This part links the motor's pinion to the next gear in a toy car's rear axle, and it idles on the axle's own 3.0 mm steel shaft. Positions are along that shaft, from the car's middle. The acetal motor pinion has eight teeth from x = −1.6 to 3.4, and lies 12.0 mm from the shaft. Beyond its teeth it has a 5.4 mm hub up to x = 6.0. The next wheel, also acetal, has 31 teeth from x = 8.8 to 11.0 and lies 11.0 mm away.

The module is 0.5. The pinion has a profile shift of +0.4 and the 31-tooth wheel −0.4. A housing wall at x = −0.9 and a shaft collar at x = 11.1 hold the part endways, and the housing leaves a radius of 10.7 mm round the larger mesh. It turns at up to 2,400 rpm and carries 11 N mm at stall, in grease. Plan for 100,000 a year.

The centre distances settle the teeth: 40 against the pinion and 13 against the next wheel. The shifts mirror the mates', −0.4 on the large ring and +0.4 on the small one, where it also avoids undercut.

The 40 teeth are 2.4 mm wide, from x = 0 to 2.4. Their tips come within 1.7 mm of the motor's axis, so they have to end before the pinion's 5.4 mm hub begins at 3.4. After a plain neck of 2 mm, the 13 teeth run on to x = 11.0 and cover the whole face of the next wheel. At stall they carry 11/3.25 = 3.4 N.

A short hub on the other side reaches x = −0.7. Wall and collar together then leave 0.3 mm of end play.

The bore is 3.13 mm in the middle and opens slightly toward both ends, for draft. It is 11.7 mm long, which keeps the large ring from wobbling. PA6 runs well on greased steel and against acetal teeth.

The part in CadQuery (millimetres):

```python
"""First gear. Its z is the x along the shaft, from the car's middle."""

import math
import cadquery as cq

DRAFT = 1.0
RIB_DRAFT = 0.6  # in the bore
PLAY = 0.2  # running fits, on the diameter
SHAFT_D = 3.0
MODULE, PRESSURE_ANGLE, BACKLASH, SHIFT, TIP_TRIM = 0.5, 20.0, 0.12, 0.4, 0.08  # the small gears' tips are trimmed, to leave a land
FIRST_Z = (40, 13)
FIRST_X = (-0.7, 0.0, 2.4, 11.0)
FIRST_NECK = 2.0  # plain, between the first gear's two rings of teeth


def gear(teeth, start, stop, shift=0.0):
    """An involute gear, with a tooth on +x."""
    pitch, angle = MODULE * teeth / 2, math.radians(PRESSURE_ANGLE)
    base, tip, root = pitch * math.cos(angle), tip_r(teeth, shift), pitch - MODULE * (1.25 - shift)
    involute = lambda a: math.tan(a) - a
    thick = MODULE * (math.pi / 2 + 2 * shift * math.tan(angle)) - BACKLASH / 2
    half = lambda r: thick / (2 * pitch) + involute(angle) - involute(math.acos(min(base / r, 1)))
    polar = lambda r, a: (r * math.cos(a), r * math.sin(a))
    middle, step = (base + tip) / 2, 2 * math.pi / teeth
    profile = cq.Workplane("XY", origin=(0, 0, start)).moveTo(*polar(root, -half(base)))
    for a in [k * step for k in range(teeth)]:
        if a > 0:
            profile = profile.lineTo(*polar(root, a - half(base)))
        profile = (
            profile.lineTo(*polar(base, a - half(base)))
            .threePointArc(polar(middle, a - half(middle)), polar(tip, a - half(tip)))
            .lineTo(*polar(tip, a + half(tip)))
            .threePointArc(polar(middle, a + half(middle)), polar(base, a + half(base)))
            .lineTo(*polar(root, a + half(base)))
        )
    return profile.close().extrude(stop - start)


def tip_r(teeth, shift=0.0):
    return MODULE * (teeth / 2 + 1 + shift) - (TIP_TRIM if shift > 0 else 0)


def running_bore(shaft_d, start, stop, chamfer=0.2):
    """The bore of a gear that idles, drafted from both ends toward its middle."""
    waist = shaft_d / 2 + PLAY / 3
    wide = waist + (stop - start) / 2 * math.tan(math.radians(RIB_DRAFT))
    return (
        cq.Workplane("XZ")
        .polyline([(0, start), (wide + chamfer, start), (wide, start + chamfer), (waist, (start + stop) / 2), (wide, stop - chamfer), (wide + chamfer, stop), (0, stop)])
        .close()
        .revolve(360, (0, 0), (0, 1))
    )


hub, start, step, stop = FIRST_X
neck = (
    cq.Workplane("XY", origin=(0, 0, step))
    .circle(tip_r(FIRST_Z[1], SHIFT) + 0.15 / 2)
    .extrude(FIRST_NECK, taper=DRAFT)
)
wheel = (
    cq.Workplane("XY", origin=(0, 0, hub))
    .circle(6 / 2)
    .extrude(start - hub)
    .union(gear(FIRST_Z[0], start, step, -SHIFT))
    .union(neck)
    .union(gear(FIRST_Z[1], step + FIRST_NECK, stop, SHIFT))
    .cut(running_bore(SHAFT_D, hub, stop))
)

result = wheel
```
